- Carries an LED board in a sealed plastic projector and passes about 3.5 W into the barrel's wall.
- Datum: the face under the board's thermal pad, z = 0, on the beam's axis. The board is 62 mm across.
- Barrel bore: radius 33.4 mm at z = 0, narrowing evenly to 32.4 at z = −42.8, where a ledge follows.
- Rests on four pillars, 7.6 mm across at the top, at x = −12.5 and 11.5, y = ±20. They thicken backward and reach out to radius 28.1 at the ledge. ST2.9 screws pass through into them.
- A motor hangs behind on spacers 6 mm across, with ST2.9 screws at (0, ±19.5); its 5 mm shaft turns on the axis.
- Wire pairs pass at (22, −7) and (−22, 0).
- 100,000 a year.

Inside a sealed plastic head most of the heat has to leave through the wall, across a film of air. Area and a small gap decide everything. A flat disc would face the wall with just its edge, so I draw a cup whose skirt runs 40 mm back along the bore.

At 64.4 mm across, the gap is 0.27 mm at the rim and 1.1 near the floor. The straight skirt has about 7,100 mm², so 3.5 W costs roughly 13 K across the air.

The material is 3003-H14 aluminium sheet, 1.52 mm thick: it conducts well and is soft enough to draw in two steps. The corner has a 3.2 mm inner radius so that it does not tear.

All holes lie in the floor, where they can be pierced after drawing: 3.3 mm for the screws, 7 for the shaft and 8 for the wires. The skirt's inside radius of 30.7 mm clears the pillars by about 2.6 mm.

The model, in CadQuery:

```python
"""Heat sink. Here z = 0 is the floor's back face, which rests on the pillars; the brief's datum, the face under the thermal pad, is at z = SINK_T."""

import cadquery as cq

SCREW_HOLE = 3.3
POSTS = [(x, y) for x in (-12.5, 11.5) for y in (-20, 20)]  # off centre, so that the cup can't be screwed down half a turn round
EARS = [(0, -19.5), (0, 19.5)]
SHAFT_HOLE = 7
SINK_T, SINK_R, SINK_H, SINK_BEND_R = 1.52, 32.2, 40, 3.2
LEADS, LEAD_HOLE = [(22, -7), (-22, 0)], 8

sink = (
    cq.Workplane("XY", origin=(0, 0, SINK_T - SINK_H))
    .circle(SINK_R)
    .extrude(SINK_H)
    .faces(">Z")
    .edges()
    .fillet(SINK_BEND_R + SINK_T)
    .faces("<Z")
    .shell(-SINK_T)
)

sink = (
    sink.faces(">Z")
    .workplane(origin=(0, 0, 0))
    .hole(SHAFT_HOLE)
    .pushPoints(POSTS + EARS)
    .hole(SCREW_HOLE)
    .pushPoints(LEADS)
    .hole(LEAD_HOLE)
)

result = sink
```
